A glass code disc has to turn with a motor shaft at up to 5000 rpm, true to its axis and at a fixed angle. Design the hub between them.

Measure from the shaft's end face. Inward, the shaft is 7.99 mm across for 6.5 mm, then steps up to 12. It has an M3 thread in its end, and a slot 2.02 mm wide, open at the end, 3 mm long, with its floor at radius 2.8. Outward, the disc (33 mm across, 1 mm thick, bore 12.1) must lie from 1.1 to 2.1. It is centred under a microscope and bonded.

Around it: a fixed plate with a 13.5 mm hole from 4 to 6 inward, a lamp housing that starts at radius 11.2, and a circuit board 3.7 outward with an 8 mm hole on the axis, fitted after the hub. The disc's height matters to a few hundredths. Yearly need: 20,000.

Run-out and disc height decide this part. It is turned from C360 brass, which cuts cleanly, with bore and disc seat made in one chucking so that they share an axis.

The 8 mm H6 bore is 5.5 mm deep and bottoms on the shaft's end face, which sets the height. It stops 1 mm short of the shaft's step, so nothing else can touch first. An M3 screw clamps through the 2.5 mm end wall, and its head sits in the board's hole.

An 18 mm flange gives the disc a flat ring to bond to. The 12 mm nose leaves 0.05 mm all round in the disc's bore for centring.

The flange is 4.5 mm thick so that a radial hole of 1.98 mm fits inside it. A 2 x 6 pin pressed in flush with the rim is held over 5 mm and reaches 1 mm into the shaft's slot, 0.2 mm off the floor.

CAD program (build123d, mm):

```python
"""Encoder hub. The shaft's end face lies at z = 11.5, and inward is +z."""

from build123d import *

M3_CLEAR = 3.4
STUB_END = 11.5
HUB_D, HUB_BORE, HUB_BACK, HUB_FRONT = 12, 8, 9, 17
HUB_FLANGE_D, HUB_FLANGE_T = 18, 4.5
HUB_PIN_HOLE = 1.98
HUB_PIN_Z = 12.8
BOARD_FACE = 7.8
RECEIVER = (5, 5, 0.9)  # length, width and height of the optical chip on the board, which reads the disc
DISC_GAP = 0.7  # 0.2 to 1.2 with every tolerance of the chain at its worst
DISC_T = 1
DISC_Z = BOARD_FACE + RECEIVER[2] + DISC_GAP


def profile(corners, plane=Plane.XZ):
    """A polygon through (u, v) or (u, v, corner radius); on XZ it is a half section to revolve."""
    with BuildSketch() as flat:
        with BuildLine():
            Polyline(*[c[:2] for c in corners], close=True)
        make_face()
        for c in corners:
            if len(c) == 3:
                fillet(flat.vertices().sort_by_distance((*c[:2], 0))[0], c[2])
    face = flat.face()
    return plane * (face if face.normal_at().Z > 0 else -face)


HUB_FLANGE_Z = DISC_Z + DISC_T
HUB_NOSE = [(HUB_D / 2 - 0.3, HUB_BACK), (HUB_D / 2, HUB_BACK + 0.3), (HUB_D / 2, HUB_FLANGE_Z), (HUB_FLANGE_D / 2, HUB_FLANGE_Z)]
HUB_SLEEVE = [(HUB_D / 2 - 0.3, HUB_FRONT), (HUB_D / 2, HUB_FRONT - 0.3), (HUB_D / 2, HUB_FLANGE_Z + HUB_FLANGE_T), (HUB_FLANGE_D / 2, HUB_FLANGE_Z + HUB_FLANGE_T)]
HUB_SOCKET = [(HUB_BORE / 2 + 0.3, HUB_FRONT), (HUB_BORE / 2, HUB_FRONT - 0.3), (HUB_BORE / 2, STUB_END), (M3_CLEAR / 2, STUB_END)]

with BuildPart() as part:
    revolve(profile([(M3_CLEAR / 2, HUB_BACK), *HUB_NOSE, *HUB_SLEEVE[::-1], *HUB_SOCKET]), Axis.Z)
    with BuildSketch(Plane.YZ):
        with Locations((0, HUB_PIN_Z)):
            Circle(HUB_PIN_HOLE / 2)
    extrude(amount=HUB_FLANGE_D, mode=Mode.SUBTRACT)

result = part.part
```
